A truss under the middle of a wire shelf has two 8 mm steel rods, one above the other with 10.8 mm between their faces, and this piece is the web that makes them act together. The gap is constant to 392 mm either side of mid-length; from there to 418 mm the lower rod rises 2.9 mm, and it then runs level to support the web's ends. Evenly spread, the truss carries up to 1,500 N to supports at its two ends, and 10,000 webs a year are needed, for use in stores that are wiped damp.

The gap is low, so with upper crests 58.8 mm apart the diagonals are shallow, and bend as well as push and pull. Closer crests would steepen them, but need more bends and welds. A single bent wire of 5 mm S355, resistance welded at each crest, does the job without separate struts.

The bends have a 7.5 mm centreline radius, 1.5 times the wire. With upper crests every 58.8 mm the wire slopes at only 11.8°. At the supports the shear is 750 N. The rods' axes are 18.8 mm apart, and an upper crest is 29.4 mm from the next lower one, so each diagonal carries 750 × 29.4/18.8 = 1,170 N lengthways, or about 1,200 N along the wire: 61 MPa on 19.6 mm². At a crest the wire's axis lies 6.5 mm from the rod's, which adds a moment of 1,170 × 6.5 = 7,600 N·mm. Rod and wire share it by stiffness, I/length being 201/29.4 and 30.7/15, so the wire takes 23%, or 1,750 N·mm, which is 143 MPa on its section modulus of 12.3 mm³. Together that is 204 MPa against a yield of 355 MPa.

There are 15 upper crests and 14 lower ones, and the outermost lower crests, at 382 mm, still meet the level part of the lower rod. Beyond the last upper crests the wire comes down to the middle of the gap and ends at 426 mm, where it rests on the raised ends of the lower rod.

The part in OpenSCAD (millimetres):

```openscad
// Centre zigzag.

$fn = 96;

ZIG_PITCH = 58.8;
LONG_CRESTS = 15;
WEB_D = 5;
CENTRE_GAP = 10.8;
BEND_STEPS = 8;  // facets along each bend, even so that one station is on the crest

function spread(count, pitch) = [for (k = [0 : count - 1]) (k - (count - 1) / 2) * pitch];

// Slope of a wire that fills the gap between two rods, from crest to crest.
function zigzag_slope(run, rise, radius) =
    atan2(rise, run) + asin(2 * radius / norm([run, rise]));

// Stations [x, z, tilt] along the centre line of the wire.
function centre_zigzag_path(crests, gap, d) =
    let (
        run = ZIG_PITCH / 2,
        radius = 1.5 * d,
        rise = gap - d - 2 * radius,
        slope = zigzag_slope(run, rise, radius),
        peak = run / 2 * tan(slope),
        corners = spread(2 * crests - 1, run),
        end = corners[len(corners) - 1] + ZIG_PITCH / 4
    )
    [
        [-end, 0, -slope],
        for (k = [0 : len(corners) - 1])
            let (side = k % 2 == 0 ? 1 : -1)
            for (i = [0 : BEND_STEPS])
                let (t = slope * (2 * i / BEND_STEPS - 1))
                [
                    corners[k] + radius * sin(t),
                    side * (peak - radius / cos(slope) + radius * cos(t)),
                    side * t
                ],
        [end, 0, slope]
    ];

// Round wire of diameter d through the stations of a path in the XZ plane.
module wire(path, d) {
    n = $fn;
    last = len(path) - 1;

    points = [
        for (p = path, i = [0 : n - 1])
            let (
                y = d / 2 * cos(360 * i / n),
                h = d / 2 * sin(360 * i / n)
            )
            [p[0] + h * sin(p[2]), y, p[1] + h * cos(p[2])]
    ];

    faces = [
        [for (i = [0 : n - 1]) i],
        for (j = [0 : last - 1], i = [0 : n - 1])
            let (m = (i + 1) % n)
            [j * n + i, (j + 1) * n + i, (j + 1) * n + m, j * n + m],
        [for (i = [n - 1 : -1 : 0]) last * n + i]
    ];

    polyhedron(points = points, faces = faces, convexity = 10);
}

wire(centre_zigzag_path(LONG_CRESTS, CENTRE_GAP, WEB_D), WEB_D);
```
